The steering strut of an aircraft's nose wheel turns in two plastic bushes, one above the other, and each needs a seat between two upright plywood plates whose inner faces are 50 mm apart; that makes six seats a year. Each bush is 34 mm outside, with an 18 mm barrel and a 42 mm flange 2 mm thick, and M5 screws come through the plates on both sides, 24 mm ahead of the strut's axis and 24 mm behind it. On landing the lower seat takes 1,200 N upward through the bush's flange, and the wheel's 40 mm offset adds 270 N sideways at each seat.

This is a block that fills the gap between the plates, 50 × 70 × 20 mm, milled from 6061-T6. Milling gives a true 34 mm bore, which the pressed-in bush needs to stay round. The 20 mm thickness supports the whole 18 mm barrel, and the rim where the bush enters has a 0.5 mm lead-in for pressing.

Two M5 holes, 16 mm deep, are tapped into each side. They pass the bore with about 6 mm of metal between and have 8.5 mm outside them, which sets the 70 mm length. The landing load of 1,200 N is 300 N on each of the four screws, even without help from glue. The upright edges have 2 mm chamfers.

CAD program (FreeCAD, mm):

```python
"""Bearing plate, about its middle. Drawn as the upper seat, whose bush enters from above; the lower seat is turned over, so that its bush's flange lies underneath."""

import FreeCAD as App
import Part
from FreeCAD import Vector

KEEL_GAP = 50
STRUT_BUSH = (30, 34, 20, 42, 2)
BEARING_PLATE = (KEEL_GAP, 70, 20)
BEARING_SCREWS = (-24, 24)
BEARING_THREAD = 16
LEAD_IN = 0.5
SIDES = {1: "Right", -1: "Left"}


def side_holes(half, ys, d, deep):
    """Tapped holes in both ends of a block, along x."""
    return [Part.makeCylinder(d / 2, deep, Vector(side * half, y, 0), Vector(-side, 0, 0)) for side in SIDES for y in ys]


def bored_block(size, bore):
    length, width, height = size
    block = Part.makeBox(length, width, height, Vector(-length / 2, -width / 2, -height / 2))
    block = block.makeChamfer(2, [e for e in block.Edges if e.BoundBox.ZLength > height / 2])
    block = block.cut(Part.makeCylinder(bore / 2, height, Vector(0, 0, -height / 2)))
    rim = [e for e in block.Edges if isinstance(e.Curve, Part.Circle) and e.CenterOfMass.z > height / 4]
    return block.makeChamfer(LEAD_IN, rim)


plate = bored_block(BEARING_PLATE, STRUT_BUSH[1])
result = plate.cut(side_holes(KEEL_GAP / 2, BEARING_SCREWS, 5, BEARING_THREAD))
Part.show(result)
```
